The electronics of a pipe robot sit under a lift-off hood, and this part forms its left or right wall, 40 a year. Heights are from the deck. Two fixed end panels, 5 mm thick and 86.75 mm high, with their upper corners chamfered by 2 mm, stand with their outer faces 250 mm apart and reach 69.25 mm either side of the robot's middle plane; the hood must slide down over their edges and be located by them. The hood's top, 5 mm thick, 250 mm long and 139 mm wide, has its underside 87 mm up, and its front and rear edges are rounded to 5 mm on the upper side. It is glued to both walls. Wooden cleats, glued on inside at 67 mm from the middle plane, take the hold-down bolts. Each wall has two, 24 mm long and 15 mm high, flush with its lower edge and 2.5 mm clear of the end panels' inner faces. The hood is taken off often, by hand, and gets scraped in dusty pipes.

One groove does both jobs: across the top it holds the glued panel, and down each end it is the slide for the fixed panels. It is 2.5 mm deep in 5 mm plywood, so half the thickness stays behind it. The glued run is 5.2 mm wide, for a thin film of glue; the sliding runs are 5.5 mm, so the hood doesn't jam.

Starting four panel edges at once is awkward, so over the lowest 10 mm each slide widens to 8.2 mm, mostly inward. Little can be taken outward, since the lip there is only 2.75 mm.

The wall is 256 x 95 mm and stands 3 mm proud of the top and the end panels, so it takes the scrapes and not their edges. Its upper corners are rounded to 8 mm, concentric with the top's 5 mm.

A blind groove calls for a router. The outline is symmetrical, so the same piece fits left and right. It is painted with the groove and the cleats' places masked for the glue.

The part in CadQuery (millimetres):

```python
"""Cover side, lying flat: x runs along the robot from the wall's middle, and y is the height above the deck. The grooved inner face is z = PANEL_T."""

import cadquery as cq

COVER_L = 256
COVER_H = 95
PANEL_T = 5
PROUD = 3
COVER_R = 8
GROOVE, GLUE_GAP, SLIDE_GAP = 2.5, 0.1, 0.25
LEAD_IN, LIP_LEAD_IN, LEAD_IN_L = 2, 0.7, 10  # of the end panels' corners and the grooves' mouths
PANEL_H = COVER_H - PROUD - PANEL_T
TOP_L = COVER_L - 2 * PROUD

side = (
    cq.Workplane("XY")
    .box(COVER_L, COVER_H, PANEL_T, centered=(True, False, False))
    .edges("|Z and >Y")
    .fillet(COVER_R)
)

outer, inner = TOP_L / 2 + SLIDE_GAP, TOP_L / 2 - PANEL_T - SLIDE_GAP
floor = PANEL_T - GROOVE
mouth = (
    cq.Workplane("XY", origin=(0, 0, floor))
    .polyline([(inner - LEAD_IN, 0), (outer + LIP_LEAD_IN, 0), (outer, LEAD_IN_L), (inner, LEAD_IN_L)])
    .close()
    .extrude(GROOVE)
)
groove = (  # the top is glued in it, and the end panels slide in it
    cq.Workplane("XY", origin=(0, 0, floor))
    .box(2 * outer, COVER_H - PROUD + GLUE_GAP, GROOVE, centered=(True, False, False))
    .edges("|Z and >Y")
    .fillet(COVER_R - PROUD + GLUE_GAP)
    .cut(
        cq.Workplane("XY", origin=(0, 0, floor))
        .box(2 * inner, PANEL_H - GLUE_GAP, GROOVE, centered=(True, False, False))
    )
    .union(mouth)
    .union(mouth.mirror("YZ"))
)

result = side.cut(groove)
```
